- This is the moving plate of a spring-applied brake. Springs press it on a friction disc; a magnet draws it back 0.12 mm.
- All positions are from the shaft axis.
- The magnet's poles are two flat rings, 10 to 23 mm and 38 to 50 mm in diameter. They must pass 0.27 mWb through the plate.
- Six springs push at radius 22 mm, 129 N together.
- On the other face, the disc's lining rubs from 32 to 38.5 mm in diameter and puts up to 0.8 N m on the plate.
- Three fixed posts, 4.8 mm across, stand at radius 22 mm at 60, 180 and 300 degrees. They guide the plate and take that torque, with at most 0.5 degrees of play.
- A 7.8 mm shaft turns through it.
- The cover round it is 51 mm across inside.
- Dry, up to about 110 °C; 5,000 a year.

The plate must be magnetic, flat and hard enough under a lining. DC01 sheet, blanked in one stroke of a compound die, gives the first; grinding both faces gives the second, and nitrocarburising after the grinding gives the third: a hard skin about 0.01 mm thick, which keeps the soft metal from the lining.

Thickness follows from the flux. It crosses the plate at the edge of the inner pole, where 2.9 mm gives π × 23 × 2.9 = 210 mm², or 1.3 T at 0.27 mWb. That is below saturation.

Three open notches 4.95 mm wide slide on the posts. The torque puts 0.8/0.022 = 36 N on the three together, and 0.15 mm of play lets the plate turn 0.4 degrees. Open notches suit the 49.5 mm outline: closed holes would leave only 0.3 mm of rim. Their mouths are rounded to 1.5 mm. The 10 mm bore matches the inner pole and clears the shaft by 1.1 mm.

The part in CadQuery (millimetres):

```python
"""Armature."""

import math
import cadquery as cq

CUP_BORE = 10
BRAKE_CIRCLE_R = 22
ARMATURE_T = 2.9
PLATE_D = 49.5
SPACER_D = 4.8
SPACER_PLAY = 0.15
SPACER_TURN = 60

armature = (
    cq.Workplane("XY")
    .circle(PLATE_D / 2)
    .extrude(ARMATURE_T)
    .faces(">Z")
    .workplane()
    .polarArray(BRAKE_CIRCLE_R + SPACER_D / 2, SPACER_TURN, 360, 3)
    .slot2D(2 * SPACER_D + SPACER_PLAY, SPACER_D + SPACER_PLAY)
    .cutThruAll()
    .edges("|Z")
    .filter(
        lambda e: math.hypot(e.Center().x, e.Center().y) > PLATE_D / 2 - 0.01
        and abs(e.Center().y) > 1
    )
    .fillet(1.5)
    .faces(">Z")
    .workplane()
    .hole(CUP_BORE)
)

result = armature
```
